- A cross-piece behind the driver that carries six lamp boxes, three each side, on a cockpit that shakes and tilts.
- Datum: the cockpit's centreline and the underside of two steel tubes, which cross above the part 64 to 81 from the centreline. A steel web meets it in the middle.
- Lamp boxes: steel section 65 wide and 70 high, 2 mm wall. Their middles are 234, 312 and 392 from the centreline and 49 below the datum. They project up to 180 to the rear.
- One 3 mm lead runs into each box from the front.
- Each side's boxes weigh about 2 kg with their lamps; accelerations reach 3.5 m/s².
- 100 a year. Seen from behind.

Each end hangs about 350 mm out from its tube, so stiffness counts more than strength. A flat strip 86 × 3 mm has only 194 mm⁴ against fore-and-aft sway. With 2 kg at 231 mm from the tube it would swing at about 11 Hz.

I fold a 30 mm flange forward on all four edges. That raises the figure to about 32,000 mm⁴ and leaves a clean face to the rear. It is laser cut from 3 mm S235, which welds well to tubes, web and boxes.

The face is 864 × 86 mm. It reaches from the tubes' underside to 2 mm below the boxes, and 7.5 mm past the outer ones, so every box lies within its outline. The lower bend's radius leaves up to 1.5 mm under the boxes' bottom walls, which the weld fills.

A 10 mm hole in the middle of each box's place leaves room for a grommet round the lead.

CAD program (FreeCAD, mm):

```python
"""Wing. X runs from the centreline, Y points forward and Z up; the tubes' underside lies at Z = 13, the rear face at Y = -765."""

import FreeCAD as App
import Part
from FreeCAD import Vector

LAMP_HOLE = 10
FORK_BASE = 12
HEAD_SEAT_REACH = 56
RAIL_D = 55
MOUNT_Z = HEAD_SEAT_REACH + FORK_BASE
RAIL_HIGH = MOUNT_Z - RAIL_D / 2
WEB_IN = 765
WING_HALF, WING_H, WING_DEPTH, WING_T = 432, 86, 30, 3
POD_Z = -36
PODS = ((234, 180), (312, 158), (392, 143))

SIDES = (-1, 1)
WING_Y, WING_TOP = -WEB_IN, RAIL_HIGH - RAIL_D / 2
LAMP_HOLES = [(side * x, POD_Z) for side in SIDES for x, _ in PODS]

BEND = 2 * WING_T  # outside radius; the inside radius is the sheet's thickness
SEAM = WING_T + 0.2  # from a corner to the end of a flap, for an open seam
MIDDLE = Vector(0, 0, WING_TOP - WING_H / 2)


def flap(reach, half, angle):
    """A flap with its bend, at a distance from the middle of the face and turned about it."""
    x, y = reach - BEND, WING_Y + BEND
    length = 2 * (half - SEAM)
    sheet = Part.makeBox(WING_T, WING_DEPTH - BEND, length, Vector(reach - WING_T, y, -length / 2))
    # the bend stops short of the face's corners, as a relief
    end = half - BEND - WING_T
    section = Part.Face(Part.makePolygon([
        Vector(x, WING_Y, -end),
        Vector(x, WING_Y, end),
        Vector(x, WING_Y + WING_T, end),
        Vector(x, WING_Y + WING_T, -end),
        Vector(x, WING_Y, -end),
    ]))
    bend = section.revolve(Vector(x, y, 0), Vector(0, 0, 1), 90)
    return [s.rotated(Vector(0, 0, 0), Vector(0, 1, 0), angle).translated(MIDDLE) for s in (bend, sheet)]


face = Part.makeBox(
    2 * (WING_HALF - BEND), WING_T, WING_H - 2 * BEND,
    Vector(-WING_HALF + BEND, WING_Y, WING_TOP - WING_H + BEND),
)
flaps = []
for angle in (0, 180):
    flaps += flap(WING_HALF, WING_H / 2, angle)
for angle in (90, 270):
    flaps += flap(WING_H / 2, WING_HALF, angle)
wing = face.multiFuse(flaps).removeSplitter()

# for the lamps' wires
holes = [Part.makeCylinder(LAMP_HOLE / 2, 2 * WING_T, Vector(x, WING_Y, z), Vector(0, 1, 0)) for x, z in LAMP_HOLES]
wing = wing.cut(holes)

result = wing
Part.show(result)
```
